- Carries one shaft end of a feeding wagon's augers, belt or travel wheel, keeps feed dust from the bearing and, at five of its seven places, centres a gearmotor on the shaft.
- Datum: the outer face of the sheet or plate that it sits on, 1.5 or 6 mm thick, with a 36.2 mm hole and three M6 threads on a 76 mm circle.
- Shaft: 20 mm up to 7 mm out from the datum, then 17 mm for a 6203 bearing (40 × 12), then a 14 mm stub from 22.5 to 74. At the two places without a gearmotor the 20 mm part ends at 6 mm, which leaves the shaft 1 mm of play, and there is no stub: the shaft ends at 20 mm (travel wheel) or 22.5 mm (belt).
- Gearmotor: flange 88 mm, pilot 50 mm by 2 high, three M6 clearance holes on the same circle. It needs at least 45 mm of the stub.
- A felt ring, 33 outside and 5 thick, seals on the 20 mm part.
- Radial load up to 750 N; auger thrust both ways.
- Damp barn air with ammonia.
- 1,400 a year.

The gearbox has a hollow shaft, so its pilot and the bearing must share one axis or the shaft bends at every turn. I turn both from the same side in one chucking: a 40 mm seat, and a 50 mm recess 2.5 mm deep.

The seat starts 7 mm from the datum, against a shoulder, and a circlip groove at 19 mm holds the bearing against thrust the other way. Behind the shoulder a 33 mm pocket takes the felt, and a lip of 21 mm bore keeps it in. A 36 mm spigot locates the housing. It is 1.5 mm long, so it doesn't stand proud of the thin sheet.

The felt guards only the inner side of the bearing. On the outer side the gearmotor closes the recess, but at the two places without one nothing covers it, and feed dust would get into an open 6203 through the 50 mm recess. Those two get a 6203-2RS, which has a rubber seal on each side and the same 40 × 12 mm, so all seven housings stay alike.

The body is 88 mm across like the motor's flange and 26 mm high, which leaves 48 mm of stub in the gearbox. The same three screws pass through motor and housing.

750 N on 40 × 12 mm is 1.6 MPa, so 6061 is ample, and it turns fast at 1,400 a year. Anodising slows corrosion in the barn's air.

The part in build123d (millimetres):

```python
"""Bearing housing. Holds a felt ring and a 6203, and centres the gearmotor"""

from build123d import *

STOUT = 1.5
CLEAR = {3: 3.4, 4: 4.5, 5: 5.5, 6: 6.6, 8: 9, 10: 11, 12: 13}
RING_FIT = 0.01
OUTER_6203 = 40  # also fits the sealed 6203-2RS, for the two places without a gearmotor
WIDTH_6203 = 12
BORE_GROOVE = (42.5, 1.85)
CARRIER_D, CARRIER_H, CARRIER_SPIGOT, CARRIER_LIP, BOLT_CIRCLE = 88, 26, 36, 21, 76
BEARING_SEAT = 7
PILOT_D = 50
PILOT_DEPTH = 2.5
FELT_D = 33
FELT_SEAT = 1.5
BEARING_END = BEARING_SEAT + WIDTH_6203
CARRIER_HOLES = [Rot(0, 0, turn) * Pos(0, BOLT_CIRCLE / 2) for turn in (0, 120, 240)]


def turned(*steps):
    """Half section about z, from (diameter, z) corners; a third number chamfers that corner."""
    with BuildSketch(Plane.XZ) as section:
        Polygon(*[(d / 2, z) for d, z, *_ in steps], align=None)
        for d, z, *edge in steps:
            if edge:
                chamfer(section.vertices().sort_by_distance((d / 2, z))[0], edge[0])
    return section.sketch


groove_d, groove_w = BORE_GROOVE
floor, bore = CARRIER_H - PILOT_DEPTH, OUTER_6203 + RING_FIT
with BuildPart() as housing:
    revolve(turned((CARRIER_LIP, -STOUT), (CARRIER_SPIGOT, -STOUT, 0.3), (CARRIER_SPIGOT, 0), (CARRIER_D, 0, 0.5),
                   (CARRIER_D, CARRIER_H, 0.5), (PILOT_D, CARRIER_H, 0.5), (PILOT_D, floor), (bore, floor, 0.5),
                   (bore, BEARING_END + groove_w), (groove_d, BEARING_END + groove_w), (groove_d, BEARING_END),
                   (bore, BEARING_END), (bore, BEARING_SEAT), (FELT_D, BEARING_SEAT, 0.5),
                   (FELT_D, FELT_SEAT), (CARRIER_LIP, FELT_SEAT)), Axis.Z)
    with Locations(*CARRIER_HOLES):
        Hole(CLEAR[6] / 2)

result = housing.part
```
